A drone's camera tilts from level to straight down in a well 18.6 mm wide. Design the front half of its housing, with the pivots. Datum: tilt axis at mid-width, camera level.
- Side walls: 3.1 mm seats, 9.3 to 10.2 out. Rear wall: 9.6 behind.
- Camera: 6 × 3 mm barrel on an 8 × 8 × 2.4 base.
- Lens ring: 14.6 bore, on a face 7.6 ahead; its window rests 9.2 ahead.
- Rear half: meets at the axis, its sides cut away to 4.8 mm across round the pivots; 1.4 mm pegs, 2.5 long, at 7 right/5.3 up and 7 left/5.3 down.
- Right: drive arm, 10.4 to 12.7 out, 3 mm bore, flat 1.0 from the axis facing forward and 14° down; 20 N mm.
- Left: spring coils 11.5 to 13 out, bore 3.35; they push a 1.2 pin 4 below the axis. Stops, reaching 11.4 out: 1.14 ahead when level; 1.42 above when down.

Yearly: 200,000.

I part the housing on the tilt axis, so the mould forms both trunnions without slides. ABS moulds accurately and glues well to the rear half and the lens ring.

The body is 17.8 mm square with chamfered corners and 1.05 mm walls. Collars reach 9.2 mm out and leave 0.1 mm a side, which centres the head. The 3.0 mm trunnions turn in the 3.1 mm seats. On the right, the flat leaves 2.5 mm of shaft; counted as a 2.5 mm round, 20 N mm gives 16 × 20 / (π × 2.5³) = 6.5 MPa.

On the left, a lug 2 mm wide carries the spring's pin. Its sides meet the stops 0.14 mm and 0.42 mm past the end positions; at 4 mm that is 2° above level and 6° past straight down. A stub beyond it holds the coils.

A 14.45 mm snout centres the lens ring. Inside the head a collar takes the camera's barrel, and two ribs beside the base keep the picture level.

The model, in CadQuery:

```python
"""Head front. The origin lies on the tilt axis; the lens looks to -x."""

import math
import cadquery as cq

WALL = 1.0
HEAD_WALL = 1.05
DRAFT = math.tan(math.radians(0.7))
GLUE_PLAY = 0.15
NOTCH_Y = 9.3
TILT_RANGE = 90
HEAD_HALF = 8.9
HEAD_CHAMFER = 2.6
HEAD_SHOULDER = 5.6
HEAD_FACE = 7.6
BEZEL_BORE = 14.6
SNOUT_L = 1.6
TRUNNION_D, TRUNNION_FLAT, COLLAR_D, RUN, PIVOT_PLAY = 3, 1.0, 4.6, 0.2, 0.1
PEG_D, PEGS = 1.4, [(7, 5.3), (-7, -5.3)]
CAMERA_W, CAMERA_BASE_H, BARREL_D, BARREL_L, PUPIL_D = 8, 2.4, 6, 3, 4.4  # camera module
CAMERA_X = -HEAD_FACE - SNOUT_L + HEAD_WALL
CAMERA_BACK_X = CAMERA_X + BARREL_L + CAMERA_BASE_H
LINK_ANGLE = -31
ARM_Y = 10.4
ARM_HUB_L = 2.3
CRANK_ANGLE = LINK_ANGLE + 90 - TILT_RANGE / 2
LUG_R = 4
LUG_W = 2
LUG_T = 1.1
LUG_PIN_D = 1.2
LUG_PIN_L = 0.8
STUB_Y = 13.15
SIDES = (-1, 1)
ON_SHAFT = cq.Plane(
    origin=(0, ARM_Y, 0),
    xDir=(math.cos(math.radians(CRANK_ANGLE)), 0, math.sin(math.radians(CRANK_ANGLE))),
    normal=(0, 1, 0),
)  # the drive arm's place on the right trunnion


def octagon(x, wall=0.0, chamfer_size=HEAD_CHAMFER):
    """The head's section at x, drafted from the tilt axis both ways."""
    half = HEAD_HALF - abs(x) * DRAFT - wall
    flat = half - (chamfer_size - 0.59 * wall)
    corners = [(half, -flat), (half, flat), (flat, half), (-flat, half), (-half, flat), (-half, -flat), (-flat, -half), (flat, -half)]
    return cq.Wire.makePolygon([cq.Vector(x, y, z) for y, z in corners], close=True)


def loft(sections):
    return cq.Workplane(obj=cq.Solid.makeLoft(sections, True))


def rod_x(y, z, root, tip, d):
    """A round post or hole along x."""
    return cq.Workplane("YZ", origin=(root, y, z)).circle(d / 2).extrude(tip - root)


def rod_y(start, end, d, z=0):
    return cq.Workplane("XZ", origin=(0, start, z)).circle(d / 2).extrude(start - end)


def keyed_shaft(length):
    """A stub with one flat, which looks to -x: the right trunnion's end."""
    return (
        cq.Workplane(ON_SHAFT)
        .circle(TRUNNION_D / 2)
        .extrude(length)
        .moveTo(-TRUNNION_FLAT - 1, 0)
        .rect(2, 4)
        .cutBlind(length)
    )


def head_room(wall):
    return loft([octagon(0, wall), octagon(-HEAD_SHOULDER + 0.3 * wall, wall), octagon(-HEAD_FACE + wall, wall + 0.25, 5.0)])


snout = -HEAD_FACE - SNOUT_L
head = loft([octagon(0), octagon(-HEAD_SHOULDER), octagon(-HEAD_FACE, 0.25, 5.0)])
head = head.union(rod_x(0, 0, -HEAD_FACE + 0.1, snout, BEZEL_BORE - GLUE_PLAY))

# cored round the camera's collar, two ribs that set the camera level, and the sockets for the back's pegs; trunnions
core = head_room(HEAD_WALL).union(
    rod_x(0, 0, -HEAD_FACE + HEAD_WALL + 0.2, snout + HEAD_WALL, BEZEL_BORE - 2 * HEAD_WALL - 0.2)
)
socket_r, socket_l = PEG_D / 2 + HEAD_WALL, 0.5 - snout
for y, z in PEGS:
    core = core.cut(
        cq.Workplane(
            obj=cq.Solid.makeCone(socket_r + socket_l * DRAFT, socket_r, socket_l, cq.Vector(snout, y, z), cq.Vector(1, 0, 0))
        )
    )
core = core.cut(rod_x(0, 0, snout, snout + HEAD_WALL + BARREL_L - 0.4, BARREL_D + 2 * HEAD_WALL))
for side in SIDES:
    core = core.cut(
        cq.Workplane("XY")
        .box(8, 5, WALL, centered=(False, False, True))
        .translate((CAMERA_BACK_X - 1 - 8, CAMERA_W / 2 + 0.1, side * (CAMERA_W / 2 - 0.8)))
    )
head = head.cut(core)

head = head.cut(rod_x(0, 0, 0, snout + HEAD_WALL, BARREL_D + GLUE_PLAY))
head = head.cut(rod_x(0, 0, 0, snout - 1, PUPIL_D))
for y, z in PEGS:
    head = head.cut(rod_x(y, z, 1, -3, PEG_D + GLUE_PLAY))

for side in SIDES:
    head = head.union(rod_y(side * (HEAD_HALF - HEAD_WALL), side * (NOTCH_Y - PIVOT_PLAY), COLLAR_D))
    head = head.union(rod_y(side * HEAD_HALF, side * ARM_Y, TRUNNION_D))
head = head.union(keyed_shaft(ARM_HUB_L))

# on the left trunnion the stop lug, set back from the cheek's wall, its pin for the spring, and the stub that carries the spring
lug = (
    cq.Workplane("XZ", origin=(0, -ARM_Y - RUN, 0))
    .center(0, -LUG_R / 2)
    .slot2D(LUG_R + LUG_W, LUG_W, 90)
    .extrude(LUG_T - RUN)
)
head = (
    head.union(rod_y(-ARM_Y, -STUB_Y, TRUNNION_D))
    .union(lug)
    .union(rod_y(-ARM_Y, -ARM_Y - LUG_T - LUG_PIN_L, LUG_PIN_D, z=-LUG_R))
)

result = head
```
